A transport robot has two wheels on stub axles, held by blocks bolted under a thin floor. I need the piece above the floor that takes their bolts and keeps the wheels upright.

Datum: middle of the floor's upper face, x to the rear, z up. The blocks are centred at x 215, y ±194. Each has four M8 bolts at ±14 in x and ±11 in y from its centre, one M6 screw in the centre, and two 6 mm dowels at ±15 in y. All come from below, with no access above once the machine is closed.

The wheels push up at y ±263, with 642 N each over a threshold. The body's weight comes down through the side walls, at y ±225.

Stay inside the walls' inner faces, x 238.5 and y ±223.5. Electronics begin at x 150, and a switch hangs above z 65. It is dry inside. Yearly need: 150.

Each wheel bends the piece with 642 × (263 − 225) = 24 N m. A flat 3 mm strip on its own would reach about 360 MPa at the bolt holes, beyond S235. Folding up one edge to 38 mm brings that to about 21 MPa, for one bend.

So it is a laser-cut 3 mm angle, 446.8 mm long, running from wall to wall so that both wheels' moments meet in one part. The flat flange spans x 172 to 238.4, and its outline clears the walls by 0.1 mm for welding.

Nobody can hold a nut above, so the threads are weld nuts. The flange has 10.5 mm pilot holes for eight M8 nuts and 8 mm ones for two M6.

The four dowel holes set the wheels' direction, and welding would shift them. They are reamed to 6.03 mm afterwards, through floor and member together.

The part in CadQuery (millimetres):

```python
"""Cross member."""

import cadquery as cq

SHEET, PLATE = 1.5, 3  # the two steel thicknesses
SEAM = 0.1  # gap between the member and each wall; they are set together in the jig, and the butt seam in the walls' sheet band takes up the scatter
WELD_NUT = {6: (11, 5, 8), 8: (14, 6.5, 10.5), 12: (19, 10, 14.8)}  # DIN 929: across flats, height, pilot
SIDES = (-1, 1)  # near, far
BOX_L = 480
BOX_W = 450
BOX_R = 15
MEMBER_X, MEMBER_H = 172, 38  # the cross member's upright flange
AXLE_X = 215
AXLE_STEP = -10
CLAMP_W = 42
BOLT_DX = 28
BOLT_DY = 22
CLAMP_Y = BOX_W / 2 + AXLE_STEP - CLAMP_W / 2
CLAMP_HOLES = [(x * BOLT_DX / 2, y * BOLT_DY / 2) for x in SIDES for y in SIDES]
DOWEL_D = 6
DOWEL_PLAY = 0.03
DOWEL_HOLES = [(0, -15), (0, 15)]
BLOCKS = [(AXLE_X, side * CLAMP_Y) for side in SIDES]
CLAMP_BOLTS, DOWELS = ([(u + x, v + y) for u, v in BLOCKS for x, y in holes] for holes in (CLAMP_HOLES, DOWEL_HOLES))


def folded(plane, end, corner, height, t):
    """Section of a folded sheet, with an inside radius of one thickness."""
    return (
        cq.Workplane(plane)
        .moveTo(end, 0)
        .lineTo(corner + 2 * t, 0)
        .tangentArcPoint((corner, 2 * t), relative=False)
        .lineTo(corner, height)
        .lineTo(corner + t, height)
        .lineTo(corner + t, 2 * t)
        .tangentArcPoint((corner + 2 * t, t), relative=False)
        .lineTo(end, t)
        .close()
    )


inset = SHEET + SEAM
member = (
    folded("XZ", BOX_L / 2 - inset, MEMBER_X, MEMBER_H, PLATE)
    .extrude(BOX_W / 2 - inset, both=True)
    .edges("|Z and >X")
    .fillet(BOX_R - inset)
    .copyWorkplane(cq.Workplane("XY", origin=(0, 0, PLATE)))
    .pushPoints(CLAMP_BOLTS)
    .hole(WELD_NUT[8][2])
    .pushPoints(BLOCKS)
    .hole(WELD_NUT[6][2])
    .pushPoints(DOWELS)
    .hole(DOWEL_D + DOWEL_PLAY)
)

result = member
```
